The bell of a flooded outer-rotor motor needs its rear wall, which ties the magnet ring to the shaft. Zero is the rear face of the shaft's collar, 8.6 mm across; count aft.

The shaft is 5.98 mm, with a 2 mm key from 1 mm onward that stands up to radius 3.8. The magnet ring, 39.4 mm inside, reaches back to 4 mm, where it is 41.2 mm outside. The magnets' plastic cage lines it to 36.6 mm across and ends at zero, against the wall. The impeller's hub, 40 mm across, begins at 7.5 mm, and the water outside should see one smooth taper. Impeller and wall are clamped to the collar with 1,500 N.

Cooling water enters the bell through a ring slit 0.32 mm wide on a 39 mm circle, and brings fine sand that is flung to the wall. Both must get out. Peak torque 1.2 N m at 6,500 rpm, sea water, 300 a year.

Sand collects at the bell's wall, so that is where it must leave. Six 4 mm holes on a 16.5 mm radius open 75 mm², against 39 mm² at the inlet slit. A pad 14 mm across and 2 mm high holds the impeller off, otherwise its hub would cover the holes.

The ring sits on a 39.34 mm seat, 4 mm long, with 0.03 mm all round for the bond. Behind it the rim carries on the ring's taper toward the hub.

It is turned from 6061-T6, with seat and bore cut in one chucking so that the magnets run true. The keyway is broached. At 1.2 N m the key presses with 400 N on about 4.4 mm² of its side, 91 MPa, which this alloy takes. The clamp puts about 67 MPa on what chamfer and keyway leave of the face under the collar.

The part in FreeCAD (millimetres):

```python
"""Rotor base."""

import math

import FreeCAD as App
import Part
from FreeCAD import Vector

EDGE = 0.3  # broken edges
LEAD_IN = 0.5  # chamfer of seats and spigots
POD_D = 44
BEARING_BORE = 6
STACK_X, STACK_L = 48, 30
RING_BORE = 39.5
PAINT = 0.05
ROTOR_BASE_X, ROTOR_BASE_L = 82.5, 7.5
RING_SEAT_D, RING_SEAT_L = RING_BORE - 2 * PAINT - 0.06, 4  # room for the bond
HUB_BORE = BEARING_BORE  # of rotor base and impeller, H7
ROTOR_PAD_D, ROTOR_PAD_L = 14, 2  # keeps the impeller off the flushing holes
FLUSH_HOLES, FLUSH_D, FLUSH_R = 6, 4, 16.5  # level with the bell's wall, to which the grit is flung
KEY_W = 2
KEY_HUB_DEEP = 1
IMPELLER_X = ROTOR_BASE_X + ROTOR_BASE_L
HUB_D = 40


def half_section(*corners):
    """Half section of a round piece, through corners (radius, z)."""
    points = [Vector(radius, 0, z) for radius, z in corners]
    return Part.Face(Part.makePolygon(points + points[:1]))


def hub_keyway(length):
    return Part.makeBox(HUB_BORE / 2 + KEY_HUB_DEEP, KEY_W, length, Vector(0, -KEY_W / 2, 0))


def fairing_radius(x):
    """Behind the magnets the bell tapers to the impeller's hub, so gently that the flow follows it."""
    return (HUB_D + (POD_D - HUB_D) * (IMPELLER_X - x) / (IMPELLER_X - STACK_X - STACK_L)) / 2


def rotor_base_section():
    back = ROTOR_BASE_L - ROTOR_PAD_L
    return half_section(
        (HUB_BORE / 2, EDGE), (HUB_BORE / 2 + EDGE, 0),
        (RING_SEAT_D / 2 - LEAD_IN, 0), (RING_SEAT_D / 2, LEAD_IN),
        (RING_SEAT_D / 2, RING_SEAT_L), (fairing_radius(ROTOR_BASE_X + RING_SEAT_L), RING_SEAT_L),
        (fairing_radius(ROTOR_BASE_X + back), back), (ROTOR_PAD_D / 2, back),
        (ROTOR_PAD_D / 2, ROTOR_BASE_L), (HUB_BORE / 2, ROTOR_BASE_L))


base = rotor_base_section().revolve(Vector(0, 0, 0), Vector(0, 0, 1), 360)
for i in range(FLUSH_HOLES):
    angle = 2 * math.pi * i / FLUSH_HOLES
    position = Vector(FLUSH_R * math.cos(angle), FLUSH_R * math.sin(angle), 0)
    base = base.cut(Part.makeCylinder(FLUSH_D / 2, ROTOR_BASE_L, position))  # the cooling water and its grit leave here
base = base.cut(hub_keyway(ROTOR_BASE_L))

result = base
Part.show(result)
```
